Where a hand steadies a care bed's folding side guard, the 20 mm steel end post needs a smooth cover beside the latch. Measured down the post from its upper pivot, the latch housing ends at 13 mm with the guard up, at 14 mm with it folded, and a steel catch begins at 87 mm; alongside, two housing walls 21 mm apart reach to within 10 mm of the post's axis when the guard is up. A 4 x 24 mm spring pin crosses the post 30 mm below the pivot and may hold the cover, which bears none of the latch's load. It is wiped often, and 8,000 are wanted each year.

With no load to bear and thousands to make, the cover is moulded in white ABS. It reaches from 15 to 84 mm below the pivot, clear of the housing by 2 mm with the guard up and 1 mm with it folded, and of the catch by 3 mm.

Its outside is a 25 mm square with 11 mm corner radii. The large radii let its side pass between the housing walls; sharp corners would hit them.

Outside and bore both taper by 0.8°. The outside widens downward and the bore narrows to 20.3 mm at the lower end, so the part slides off cavity and core in the same direction, and both can sit in one mould half. The lower end fits closely on the post.

A 4.2 mm cross hole, cored by a slide, takes the spring pin, whose ends stay just below the surface.

CAD program (FreeCAD, mm):

```python
"""Latch sleeve. The upper pivot is at the origin, and the post runs down along -z."""

import math

import FreeCAD as App
import Part
from FreeCAD import Vector

POST_D = 20
SLEEVE, SLEEVE_Z, SLEEVE_DRAFT = 25, (15, 84), 0.8
SLEEVE_PIN = 30
SLEEVE_HOLE = 4.2
CORNER_R = 11

top, bottom = (-z for z in SLEEVE_Z)
height = top - bottom
spread = height * math.tan(math.radians(SLEEVE_DRAFT))

# The flats keep their width, while the corner radius grows with the draft
flat = SLEEVE - 2 * CORNER_R
half_top = SLEEVE / 2
half_bottom = half_top + spread

bar = Part.Face(
    Part.makePolygon(
        [
            Vector(-half_bottom, -flat / 2, bottom),
            Vector(half_bottom, -flat / 2, bottom),
            Vector(half_top, -flat / 2, top),
            Vector(-half_top, -flat / 2, top),
            Vector(-half_bottom, -flat / 2, bottom),
        ]
    )
).extrude(Vector(0, flat, 0))
corner = Part.makeCone(
    CORNER_R + spread,
    CORNER_R,
    height,
    Vector(flat / 2, flat / 2, bottom),
    Vector(0, 0, 1),
    90,
)

origin, z_axis = Vector(0, 0, 0), Vector(0, 0, 1)
corners = [corner.rotated(origin, z_axis, angle) for angle in (0, 90, 180, 270)]
sleeve = bar.multiFuse([bar.rotated(origin, z_axis, 90)] + corners).removeSplitter()

bore_r = POST_D / 2 + 0.15
bore = Part.makeCone(bore_r, bore_r + spread, height, Vector(0, 0, bottom))
pin_hole = Part.makeCylinder(
    SLEEVE_HOLE / 2, 2 * SLEEVE, Vector(-SLEEVE, 0, -SLEEVE_PIN), Vector(1, 0, 0)
)

result = sleeve.cut(bore).cut(pin_hole)
Part.show(result)
```
